The yoke passes the thrust of a ball nut to the lift slider of a robot. From the upright nut axis, the slider's face lies 123 mm ahead. A wall stands between them, 57 to 77 mm ahead, and its free edge is 62 mm to the right; a cable chain runs upright 113.5 mm to the right. The slider offers three M10 screws at 26 mm pitch, 92 mm right, and two 8 mm dowels 48 mm apart, 74 mm right. The nut has a 58 mm body, 56 mm long, above a flange with four M8 screws on a 74 mm circle, 30 degrees either side of due left and due right. The slider's lowest screw lies 12 mm above that flange, its lower dowel 14 mm. Thrust is 3.2 kN in running and 9.6 kN for moments at the drive's peak. The air is clean and dry, and 40 yokes are made a year.

The nut and its seat on the slider are separated by a wall, so the force has to go round the wall's edge. The yoke is an L in plan: a body 80 mm wide round the nut, and an arm 46 mm thick that passes the edge with 3 mm to spare and stays 2.5 mm from the chain.

It is 76 mm high, room for the nut's 56 mm body and three M10 screws. At 9.6 kN the arm bends with 9.6 x 123 = 1,180 N m. With the holes at its foot counted, that gives about 30 MPa, which 6061-T6 carries easily.

The weak point is the joint. The nut sits 74 mm beside the dowels, so the peak twists the foot with 0.71 kN m. Alone, the dowels would see about 16 kN each; the screws' friction must share it. At 3.2 kN it is a third. The 1,180 N m also tips the foot off the slider and pulls its outermost screw with about 13 kN, within an M10's preload of some 30 kN.

Milling from plate cuts the outline, nut bore and flange threads in one set-up, which keeps the bore square to its face.

The part in FreeCAD (millimetres):

```python
"""Nut yoke. Reaches round the edge of the rail wall from the slider to the ball nut.

The nut's axis stands at x -40, y -26, and its flange bears on the underside, z 0. Ahead is +x, right is -y.
"""

import FreeCAD as App
import Part
from FreeCAD import Vector
from math import cos, radians, sin

UP = Vector(0, 0, 1)
DOWN = Vector(0, 0, -1)
RIGHT = Vector(1, 0, 0)


def row(count, pitch, middle=0):
    return [middle + (k - (count - 1) / 2) * pitch for k in range(count)]


def polar(radius, angles, centre=(0, 0)):
    return [(centre[0] + radius * cos(radians(a)), centre[1] + radius * sin(radians(a))) for a in angles]


PITCH = {3: 0.5, 4: 0.7, 5: 0.8, 6: 1, 8: 1.25, 10: 1.5, 12: 1.75, 16: 2, 20: 2.5}  # ISO metric coarse
TAP_DRILL = {3: 2.5, 4: 3.3, 5: 4.2, 6: 5, 8: 6.8, 10: 8.5, 12: 10.2, 16: 14, 20: 17.5}
LEAD_IN = 0.5
DOWEL_LENGTH = 24
DOWEL_TIGHT = 7.98
RAIL_30 = dict(rail=28, high=26, waist=20.5, top=45, gap=6, width=60, length=97.4, steel=70, holes=40, thread=10)
SEAT_X = 38
SLOT_Y = 118
SCREW_X = -40
SCREW_Y = -26
NUT_D = 58
NUT_SCREWS = polar(37, (60, 120, 240, 300))
SLIDER_X = SEAT_X + RAIL_30["top"]
YOKE_HEIGHT = 76
YOKE_HALF = 40
YOKE_BACK = 24
YOKE_ARM = (-137, -91)
YOKE_SCREW_ZS = (12, 38, 64)
YOKE_DOWELS = [(-100, 14), (-100, 62)]  # the dowels carry the lift's weight into the yoke


def holes(shape, d, depth, way, points):
    """Round holes in a face that looks along way."""
    return shape.cut([Part.makeCylinder(d / 2, depth, point, -way) for point in points])


def tapped(shape, d, depth, way, points, run_on=3):
    """Blind threads; the tap drill runs some pitches on."""
    shape = holes(shape, d, depth, way, points)
    return holes(shape, TAP_DRILL[d], depth + run_on * PITCH[d], way, points)


def reamed(shape, d, depth, way, points):
    shape = holes(shape, d, depth, way, points)
    return holes(shape, round(d) - 0.2, depth + 2, way, points)


def seat(shape, d, depth, way, point):
    """A bore with its lead-in."""
    shape = holes(shape, d, depth, way, [point])
    return shape.cut(Part.makeCone(d / 2 + LEAD_IN, d / 2, LEAD_IN, point, -way))


(left, right), (front, arm) = row(2, 2 * YOKE_HALF, SCREW_X), YOKE_ARM
outline = [(left, YOKE_BACK), (left, front + YOKE_HALF), (SCREW_X, front), (SLIDER_X, front), (SLIDER_X, arm), (right, arm), (right, YOKE_BACK)]
plan = Part.Face(Part.makePolygon([Vector(x, y, 0) for x, y in outline + outline[:1]]))
part = plan.extrude(UP * YOKE_HEIGHT)

# upright edges, all but the two at the slider
corners = [e for e in part.Edges if abs(e.CenterOfMass.z - YOKE_HEIGHT / 2) < 0.01 and e.CenterOfMass.x < right + 1]
part = part.makeFillet(9, corners)

part = seat(part, NUT_D, YOKE_HEIGHT, DOWN, Vector(SCREW_X, SCREW_Y, 0))
part = tapped(part, 8, 18, DOWN, [Vector(SCREW_X + x, SCREW_Y + y, 0) for x, y in NUT_SCREWS])
part = tapped(part, 10, 24, RIGHT, [Vector(SLIDER_X, -SLOT_Y, z) for z in YOKE_SCREW_ZS])
part = reamed(part, DOWEL_TIGHT, DOWEL_LENGTH / 2 + 1, RIGHT, [Vector(SLIDER_X, y, z) for y, z in YOKE_DOWELS])

result = part
Part.show(result)
```
